- Guides an energy chain along one 2,400 mm section of a robot track.
- Datum: middle of the section, chain's centre line, top of the bed's cross members (z = 0).
- Cross members stand at x = -800, 0 and 800, each with M6 threads 40 mm to both sides of the centre line.
- The chain is 184 mm wide over its clips and 68 mm high. Its upper run comes down from above at up to 1 m/s and lies on the lower one.
- In some sections, rails for the upper run are screwed to the trough's sides with M6 at z = 52. The screws stand 300 mm to either side of points 82 mm behind each cross member.
- The carriage passes at z = 160; within 52 mm of the centre line it hangs down to z = 105. The upper run leaves from the carriage's front, so only the lower run lies under it. Neighbours leave 185 mm to each side of the centre line, but at the track's two ends a flange stands 120 mm from it on the -y side, up to z = 20.
- Another trough follows at each end, except at the track's own two ends. 200 a year.

The trough must hold two layers of chain and catch the upper one as it comes down. Two links stacked are 136 mm high, so it is 151 mm deep inside. The 190 mm inside width leaves about 3 mm on each side of the clips.

The top 31 mm of each wall flares out by 45 mm, so an upper run that sways is led back in. The top stays about 6 mm below the carriage's deck.

It is laser-cut and bent from 2 mm galvanised steel, which needs no paint where the chain rubs. Four bends make the section. The length is 2,399 mm, which leaves 1 mm to the next trough.

Six floor holes meet the cross members' threads. Every trough has the full set of wall holes, so the rails can go in any section without another variant.

The model, in CadQuery:

```python
"""Chain trough."""

import math
import cadquery as cq

CLEAR = {4: 4.5, 6: 6.6, 8: 9, 10: 11, 12: 13.5, 16: 17.5}  # ISO 273 clearance holes
SECTION_L = 2400
FOOT_PITCH = 800
COVER_GAP = 1
LINK_PITCH = 82
LINK_H = 68
TROUGH_T, TROUGH_R, TROUGH_W, TROUGH_H, TROUGH_SCREW_Y = 2, 4, 194, 153, 40  # deeper than two links
FLARE_W, FLARE_H = 45, 31  # the mouth that leads the upper run in
TROUGH_HOLES = [(x, s * TROUGH_SCREW_Y) for x in (FOOT_PITCH, 0, -FOOT_PITCH) for s in (1, -1)]
GLIDE_HOLES = (-300, 300)
GLIDE_DROP = 18
GLIDE_SCREW_Z = TROUGH_T + LINK_H - GLIDE_DROP
WALL_HOLES = [x - LINK_PITCH + dx for x in (FOOT_PITCH, 0, -FOOT_PITCH) for dx in GLIDE_HOLES]

# The section with sharp bends: one wall from the floor's underside, round the lip and back down
half_t = TROUGH_T / 2
wall_y = TROUGH_W / 2 - half_t
bend_z = TROUGH_H - FLARE_H
flare = math.atan2(FLARE_W, FLARE_H)  # from the vertical
miter = half_t * math.tan(flare / 2)
lip_y, lip_z = half_t * math.cos(flare), half_t * math.sin(flare)
wall = [
    (wall_y + half_t, 0),
    (wall_y + half_t, bend_z - miter),
    (wall_y + FLARE_W + lip_y, TROUGH_H - lip_z),
    (wall_y + FLARE_W - lip_y, TROUGH_H + lip_z),
    (wall_y - half_t, bend_z + miter),
    (wall_y - half_t, TROUGH_T),
]
section = wall + [(-y, z) for y, z in reversed(wall)]


def edges_at(*heights):
    """Picks the edges that lie at one of these heights."""
    return lambda e: any(abs(e.Center().z - z) < 0.01 for z in heights)


sheet = (
    cq.Workplane("YZ")
    .polyline(section)
    .close()
    .extrude((SECTION_L - COVER_GAP) / 2, both=True)
)

# Outsides of the bends, then their insides
sheet = sheet.edges("|X").filter(edges_at(0, bend_z + miter)).fillet(TROUGH_R + TROUGH_T)
sheet = sheet.edges("|X").filter(edges_at(TROUGH_T, bend_z - miter)).fillet(TROUGH_R)

floor_holes = (
    cq.Workplane("XY")
    .pushPoints(TROUGH_HOLES)
    .circle(CLEAR[6] / 2)
    .extrude(TROUGH_T)
)
wall_holes = (
    cq.Workplane("XZ", origin=(0, 0, GLIDE_SCREW_Z))
    .pushPoints([(x, 0) for x in WALL_HOLES])
    .circle(CLEAR[6] / 2)
    .extrude(TROUGH_W, both=True)
)

result = sheet.cut(floor_holes).cut(wall_holes)
```
